Please design the link between shoulder and elbow of a 50 kg arm. Datum: shoulder axis, arm upright, x forward, y left, z up.

- Shoulder reducer: output 245 across, face at y −100, twelve M12 on a 190 circle in three groups.
- Elbow reducer: at z 870, output 176 across, face at y −130, nine M12 on a 130 circle in three groups.
- The forearm's gearbox reaches 112 to each side of y 0 and folds past the link between z 495 and 785.
- End stops: padded blocks push the link at radius 185 from the shoulder, 56° above forward, with 42 kN (y −50 to −75), and at radius 145 from the elbow, 27° below forward, with 21 kN (y −88 to −113).
- The harness runs up the outer side in two clamps.
- Zeroing: 8 mm gauge pins come from the neighbours at x −10, z 188 and x −34, z 727; sighting plates at x 78, z 222 and x −8, z 726 each take two M4, 14 apart.

Peak shoulder torque is 7.8 kN m. Damp, 2 to 8 °C. 800 a year.

Stiffness decides here, in bending and in twist, so the link is a closed box. Ductile iron, cast on its side round a core, gives that in one piece and stands the blows at the stops. Two windows of 78 hold the core and let its sand out.

The walls are 17 thick. The slimmest part, just below the elbow's hub, is about 181 x 101 with corners rounded to 30, and even the full shoulder torque there gives only 7.8 × 10⁶ × 90 / (2.7 × 10⁷) = 26 MPa.

Between the hubs the box is cranked outward. Its inner face lies at about y −155 where the gearbox folds past, which leaves 43, and less at the zero marks' pads. A straight link at the hubs' depth would leave about 13 at the elbow and strike it at the shoulder's.

The hubs are 280 and 202 across, with recesses 5 deep that centre the reducers' outputs and floors of 25 under the screws. A dog about 40 square stands out beside each hub, on a web, to meet the stops. Pads outside carry the clamps. The seats are milled, the rest painted.

The part in FreeCAD (millimetres):

```python
"""Lower arm."""

import math
import FreeCAD as App
import Part
from FreeCAD import Vector

LOWER_ARM = 870
TRAVEL = {"L": (-90, 135), "U": (-80, 206)}
X, Y, Z = Vector(1, 0, 0), Vector(0, 1, 0), Vector(0, 0, 1)
PITCH = {3: 0.5, 4: 0.7, 5: 0.8, 6: 1, 8: 1.25, 10: 1.5, 12: 1.75, 16: 2, 20: 2.5}
TAP_DRILL = {3: 2.5, 4: 3.3, 5: 4.2, 6: 5, 8: 6.8, 10: 8.5, 12: 10.2, 16: 14, 20: 17.5}
CLEAR = {3: 3.4, 4: 4.5, 5: 5.5, 6: 6.6, 8: 9, 10: 11, 12: 13.5, 16: 17.5, 20: 22}
PORT = 8
PORT_PITCH = 1
PORT_THREAD = 10
LEAD_IN = 0.5
DRAFT = 1.2
CLAMP_RIM = 7
CLAMP_BORES = {"Large": 40, "Medium": 30, "Small": 20}
ZERO_SCREWS = [-7, 7]
GAUGE_PIN = 8
GAUGE_DEPTH = 8


class Holes:
    """Like holes: their mouths, and the way these face."""

    def __init__(self, way, points, d, depth, kind="drill", sink=()):
        self.way = way
        self.points = points
        self.d = d
        self.depth = depth
        self.kind = kind  # drill passes the wall; tap and ream end in it; port
        self.sink = sink  # counterbore: diameter, depth


class Seat:
    """A finished bore."""

    def __init__(self, at, d, depth, lead_in=LEAD_IN):
        self.at = at
        self.d = d
        self.depth = depth
        self.lead_in = lead_in


class Reducer:
    """A cycloidal unit."""

    def __init__(self, d, flange, carrier, carrier_screws):
        self.d = d
        self.flange = flange
        self.carrier = carrier
        self.carrier_screws = carrier_screws  # size, circle, angles


class Stop:
    """A padded block under a reducer's case screws, dowelled through its flange into the casting that holds its case; a dog on the lower arm meets it."""

    def __init__(self, unit, middle):
        self.unit = unit
        self.middle = middle  # angle on the case


def spaced(count, first=0):
    return [first + 360 * k / count for k in range(count)]


def grouped(middles, count, step):
    return [middle + step * (k - (count - 1) / 2) for middle in middles for k in range(count)]


def circle_of(at, across, angles):
    """Points on a circle about y."""
    return [at + Vector(math.cos(math.radians(a)), 0, math.sin(math.radians(a))) * (across / 2) for a in angles]


def clamp_screws(at, size):
    return [at + X * (side * (CLAMP_BORES[size] / 2 + CLAMP_RIM)) for side in (-1, 1)]


def gauge_hole(way, at):
    return Holes(way, [at], GAUGE_PIN, GAUGE_DEPTH, "ream")


def zero_holes(seats):
    return Holes(Y, [at + along * p for at, along in seats for p in ZERO_SCREWS], 4, 7, "tap")


L_UNIT = Reducer(325, 25, 245, (12, 190, grouped(spaced(3, 90), 4, 18)))
U_UNIT = Reducer(244, 18, 176, (12, 130, grouped(spaced(3, 90), 3, 24)))
STOPS = {"L": Stop(L_UNIT, 213.75), "U": Stop(U_UNIT, 90)}  # between the arm and the castings that hold the reducers' cases
L_GAUGE, U_GAUGE = Vector(-10, 0, 188), Vector(-34, 0, -143)  # from their axes
RING_RIGHT = -25
ARM_PARTING, ARM_WALL = -205, 17
ARM_ROWS = [  # height, half width, inner face, outer face
    (40, 118, -104, -232), (240, 103, -104, -240), (460, 92, -160, -284), (660, 89, -156, -272), (840, 92, -142, -234)]
SHOULDER_HUB = (140, -95, -240, 116)  # radius, inner face, outer face, radius of the recess
ELBOW_HUB = (101, -125, -238, 81)
HUB_SEAT, HUB_FLOOR, HUB_RECESS_D, HUB_RECESS = 5, 25, 96, 12
WINDOW_D, WINDOW_ZS = 78, (312, 596)
ARM_LUGS, LUG_TIP = [(-1, 215), (-1, 700), (1, 765)], 121  # side, height
ARM_CLAMPS, ARM_CLAMP_Y = (330, 620), -288
ARM_ZERO = [(Vector(78, -96, 222), Z), (Vector(-8, -126, 726), X)]  # middle, and the line of the screws
U_RING_RIGHT = -70
ARM_CLAMP_SEATS = [Vector(0, ARM_CLAMP_Y, z) for z in ARM_CLAMPS]
ARM_SEATS = [Seat(Vector(0, SHOULDER_HUB[1], 0), L_UNIT.carrier, HUB_SEAT), Seat(Vector(0, ELBOW_HUB[1], LOWER_ARM), U_UNIT.carrier, HUB_SEAT)]
ARM_HOLES = {
    **{name: Holes(-Y, circle_of(seat.at - Y * (HUB_SEAT + HUB_FLOOR), *unit.carrier_screws[1:]), CLEAR[12], HUB_FLOOR, sink=(20, 1))
       for name, seat, unit in zip(("shoulder", "elbow"), ARM_SEATS, (L_UNIT, U_UNIT))},
    **{name: Holes(-Y, circle_of(seat.at - Y * (HUB_SEAT + HUB_FLOOR), 50, spaced(3)), PORT, HUB_SEAT + HUB_FLOOR - HUB_RECESS, "port")
       for name, seat in zip(("L grease", "U grease"), ARM_SEATS)},
    "clamps": Holes(-Y, [p for at in ARM_CLAMP_SEATS for p in clamp_screws(at, "Medium")], 6, 13, "tap"),
    "low mark": Holes(Y, [Vector(x, -96, z) for x in (46, 62) for z in (202, 228)], 5, 8, "tap"),
    "high mark": Holes(Y, [Vector(x, -134, z) for x in (16, 33) for z in (672, 700)], 5, 8, "tap"),
    **{name: Holes(X * way, [Vector(way * LUG_TIP, ARM_PARTING + y, z) for side, z in ARM_LUGS if side == way for y in (-26, 26)], 8, 16, "tap")
       for name, way in (("lugs", -1), ("front lug", 1))},
    "zero": zero_holes(ARM_ZERO),
    "L gauge": gauge_hole(Y, L_GAUGE + Y * (ARM_ROWS[1][2] + 1)),
    "U gauge": gauge_hole(Y, U_GAUGE + Vector(0, ARM_ZERO[1][0].y, LOWER_ARM)),
}
DOG = (40, 40)
DOG_R = {axis: stop.unit.d / 2 + 3 + DOG[0] / 2 for axis, stop in STOPS.items()}
DOG_TURN = {axis: stop.middle + 180 + sum(TRAVEL[axis]) / 2 for axis, stop in STOPS.items()}
DOG_SEATS = {axis: App.Placement(Vector(0, 0, z), App.Rotation(Y, -DOG_TURN[axis])) for axis, z in (("L", 0), ("U", LOWER_ARM))}
DOG_TIP = {axis: ring - STOPS[axis].unit.flange + 2 for axis, ring in (("L", RING_RIGHT), ("U", U_RING_RIGHT))}


def outline(corners):
    """A polygon with rounded corners, each given as its point and radius."""
    arcs = []
    for k, (corner, r) in enumerate(corners):
        if not r:
            arcs.append((corner, None, corner))
            continue
        back = (corners[k - 1][0] - corner).normalize()
        ahead = (corners[(k + 1) % len(corners)][0] - corner).normalize()
        half = back.getAngle(ahead) / 2
        reach = r / math.tan(half)
        middle = corner + (back + ahead).normalize() * (r / math.sin(half) - r)
        arcs.append((corner + back * reach, middle, corner + ahead * reach))
    edges = []
    for k, (start, middle, end) in enumerate(arcs):
        if middle is not None:
            edges.append(Part.Arc(start, middle, end).toShape())
        edges.append(Part.LineSegment(end, arcs[(k + 1) % len(arcs)][0]).toShape())
    return Part.Wire(edges)


def block(x0, x1, z0, z1, start, end, r, edge=0):
    """A drafted block along y with rounded corners; edge rounds its far rim."""
    inset = abs(end - start) * math.tan(math.radians(DRAFT))
    rims = []
    for y, d in ((start, 0), (end, inset)):
        corners = [(x0 + d, z0 + d), (x1 - d, z0 + d), (x1 - d, z1 - d), (x0 + d, z1 - d)]
        rims.append(outline([(Vector(x, y, z), r - d) for x, z in corners]))
    solid = Part.makeLoft(rims, True, True)
    if edge:
        rim = [e for e in solid.Edges if all(abs(v.Y - end) < 1e-5 for v in e.Vertexes)]
        solid = solid.makeFillet(edge, rim)
    return solid


def turned(profile, z):
    """Revolves a profile of (radius, y) about the axis along y at a height; a corner's third number is its own radius."""
    wire = outline([(Vector(corner[0], corner[1], z), corner[2] if len(corner) > 2 else 0) for corner in profile])
    return Part.Face(wire).revolve(Vector(0, 0, z), Y, 360)


def rod(d, start, end, z):
    return Part.makeCylinder(d / 2, end - start, Vector(0, start, z), Y)


def drill(part, holes):
    steps = [(holes.d, PORT_THREAD if holes.kind == "port" else holes.depth)]
    if holes.kind == "port":
        steps.append((holes.d - PORT_PITCH, holes.depth))
    if holes.kind == "tap":
        steps.append((TAP_DRILL[holes.d], holes.depth + 2 * PITCH[holes.d]))
    if holes.kind == "ream":
        core = round(holes.d - 0.3, 1)
        steps.append((core, holes.depth + 0.5))
    if holes.sink:
        steps.append(holes.sink)
    down = -holes.way
    for d, depth in steps:
        part = part.cut([Part.makeCylinder(d / 2, depth, point, down) for point in holes.points])
    if holes.kind == "ream":  # the drill's point
        part = part.cut([Part.makeCone(core / 2, 0, 0.3 * core, point + down * (holes.depth + 0.5), down) for point in holes.points])
    return part


def bore(part, seat):
    r, lead, y = seat.d / 2, seat.lead_in, seat.at.y
    return part.cut(turned([(0, y), (0, y - seat.depth), (r, y - seat.depth), (r, y - lead), (r + lead, y)], seat.at.z))


def joined(part, feature):
    return part.fuse(feature).removeSplitter()


def blend(part, feature, r):
    """Adds a feature and fillets the seam that it leaves."""
    whole = joined(part, feature)
    old = Part.Compound(part.Edges + feature.Edges)
    seam = []
    for e in whole.Edges:
        middle = Part.Vertex(e.valueAt((e.FirstParameter + e.LastParameter) / 2))
        if old.distToShape(middle)[0] > 1e-3:
            seam.append(e)
    return whole.makeFillet(r, seam)


def arm_section(z, wall=0):
    """The lower arm's rounded section at a height, drafted both ways from its parting."""
    low, high = next(pair for pair in zip(ARM_ROWS, ARM_ROWS[1:]) if z <= pair[1][0])
    half, inner, outer = (a + (b - a) * (z - low[0]) / (high[0] - low[0]) for a, b in zip(low[1:], high[1:]))
    side = [(half - wall - 3, outer + wall, 30 - wall), (half - wall, ARM_PARTING, 0), (half - wall - 4, inner - wall, 30 - wall)]
    corners = side + [(-x, y, r) for x, y, r in reversed(side)]
    return outline([(Vector(x, y, z), r) for x, y, r in corners])


def lower_arm_skin():
    skin = Part.makeLoft([arm_section(z) for z in range(ARM_ROWS[0][0], ARM_ROWS[-1][0] + 1, 50)], True, False, False, 8)
    for z, (r, inner, outer, recess) in ((0, SHOULDER_HUB), (LOWER_ARM, ELBOW_HUB)):
        floor = inner - HUB_SEAT - HUB_FLOOR
        skin = joined(skin, turned([(0, inner), (r - 3, inner), (r, ARM_PARTING), (r - 2, outer, 8), (0, outer)], z))
        skin = skin.cut(turned([(0, inner), (HUB_RECESS_D / 2, inner), (HUB_RECESS_D / 2 - 2, inner - HUB_RECESS, 3), (0, inner - HUB_RECESS)], z))
        skin = skin.cut(turned([(0, floor), (recess - 3, floor, 2.5), (recess + 3, outer - 30), (0, outer - 30)], z))
    for side, z in ARM_LUGS:  # lugs for the user's equipment
        for way, r in ((-1, 8), (1, 5)):
            lug = block(side * 97 - 29, side * 97 + 29, z - 21, z + 21, ARM_PARTING, ARM_PARTING + way * 42, r=5, edge=3)
            skin = blend(skin, lug, r)
        tip = min(side * LUG_TIP, side * (LUG_TIP + 12))
        skin = skin.cut(Part.makeBox(12, 110, 48, Vector(tip, -260, z - 24)))
    skin = blend(skin, block(8, 88, 186, 248, -125, -96, r=6), 8)  # pads for the zero marks
    skin = blend(skin, block(12, 38, 190, 244, -100, -78, r=5, edge=3), 2.5)
    skin = blend(skin, block(-46, 42, 655, 765, -165, -134, r=6), 8)
    skin = joined(skin, block(-42, 9, 674, 738, -140, -126, r=5, edge=3))
    for axis, (r, inner, *_) in (("L", SHOULDER_HUB), ("U", ELBOW_HUB)):  # stop dogs on their webs
        place, tip = DOG_SEATS[axis].toMatrix(), DOG_TIP[axis]
        long, wide = (size / 2 + (tip - ARM_PARTING) * math.tan(math.radians(DRAFT)) for size in DOG)
        dog = block(DOG_R[axis] - long, DOG_R[axis] + long, -wide, wide, ARM_PARTING, tip, r=7, edge=2)
        skin = joined(skin, dog.transformed(place))
        for y in (inner - 12, ARM_PARTING - 10):
            web = block(r - 14, DOG_R[axis] + long + 2, -wide - 2, wide + 2, ARM_PARTING, y, r=8, edge=1.5)
            skin = joined(skin, web.transformed(place))
    for z in ARM_CLAMPS:
        skin = joined(skin, block(-34, 34, z - 16, z + 16, -245, ARM_CLAMP_Y, r=8))
    return skin


def lower_arm_room():
    room = Part.makeLoft([arm_section(z, ARM_WALL) for z in range(90, 841, 50)], True, False, False, 8)
    for z, (*_, recess) in ((0, SHOULDER_HUB), (LOWER_ARM, ELBOW_HUB)):
        room = room.cut(rod(2 * (recess + ARM_WALL + 2), -300, 0, z))
    for z in WINDOW_ZS:
        room = joined(room, rod(WINDOW_D, ARM_PARTING + 10, -100, z))
    return room


piece = lower_arm_skin().cut(lower_arm_room()).removeSplitter()
for seat in ARM_SEATS:
    piece = bore(piece, seat)
for holes in ARM_HOLES.values():
    piece = drill(piece, holes)

result = piece
Part.show(result)
```
